The oscillator of a welding torch sits in an aluminium housing that is open at the top, bottom and front. A lid has to cover the slide from above and carry a grease cap.

- Housing top, measured from its back edge: 114.3 mm deep and 136.4 mm wide, with two arms 16 mm thick. M4 threads lie at 12 and 82 mm, 60.2 mm to each side of the middle.
- The slide moves 6.3 mm below the housing's top.
- The grease cap is 86 mm across and 7 mm thick, with a 14 mm bore. It sits on the middle line at 60 mm. Its two M4 countersunk screws, 12 mm long, stand 30 mm before and behind its centre.
- Nothing may reach down to the slide.
- Leads pass above and may touch the lid.
- Yearly number: 240.

A flat plate with the housing's own outline is enough. It is laser-cut from 6.35 mm 6061 and anodised like the parts round it.

The cap's screws decide the thickness. They pass 7 mm of cap and reach 5 mm into the lid, so 6.35 mm gives them thread and keeps their tips 1.35 mm inside the lower face.

Four countersunk M4 screws hold the lid, two in each arm. They leave no heads for a lead to catch on, and they make the lid a tie across the housing's open front. A 14 mm hole continues the cap's bore. After cutting and countersinking, the lid is tumbled to take off burrs and sharp edges, since leads may rub on them; then only two threads remain.

The model, in CadQuery:

```python
"""Weave lid."""

import cadquery as cq


def grid(xs, ys):
    return [(x, y) for x in xs for y in ys]


PLATE_6 = 6.35
CLEAR = {3: 3.4, 4: 4.5, 5: 5.5, 6: 6.6, 8: 9, 10: 11, 12: 13.5}
SUNK_HEAD = 2.24
WEAVE = 30
WEAVE_D = 114.3
WEAVE_WALL = 16
SLIDER_W = 44.45
WEAVE_HALF = SLIDER_W / 2 + WEAVE + WEAVE_WALL
WEAVE_WALLS = WEAVE_WALL / 2 - WEAVE_HALF, WEAVE_HALF - WEAVE_WALL / 2
WEAVE_LID_SCREWS = grid((12, 82), WEAVE_WALLS)
GREASE_CAP_X = 60
GREASE_HOLE = 14
GREASE_CAP_SCREWS = [(60 / 2, 0), (-60 / 2, 0)]


lid = (
    cq.Workplane("XY")
    .box(WEAVE_D, 2 * WEAVE_HALF, PLATE_6, centered=(False, True, False))
    .edges("|Z")
    .fillet(2)
    .faces(">Z")
    .workplane(origin=(0, 0, PLATE_6))
    .pushPoints(WEAVE_LID_SCREWS)
    .cskHole(CLEAR[4], SUNK_HEAD * 4, 90)
    .pushPoints([(GREASE_CAP_X, 0)])
    .hole(GREASE_HOLE)
    .pushPoints([(GREASE_CAP_X + x, y) for x, y in GREASE_CAP_SCREWS])
    .hole(4)
)

result = lid
```
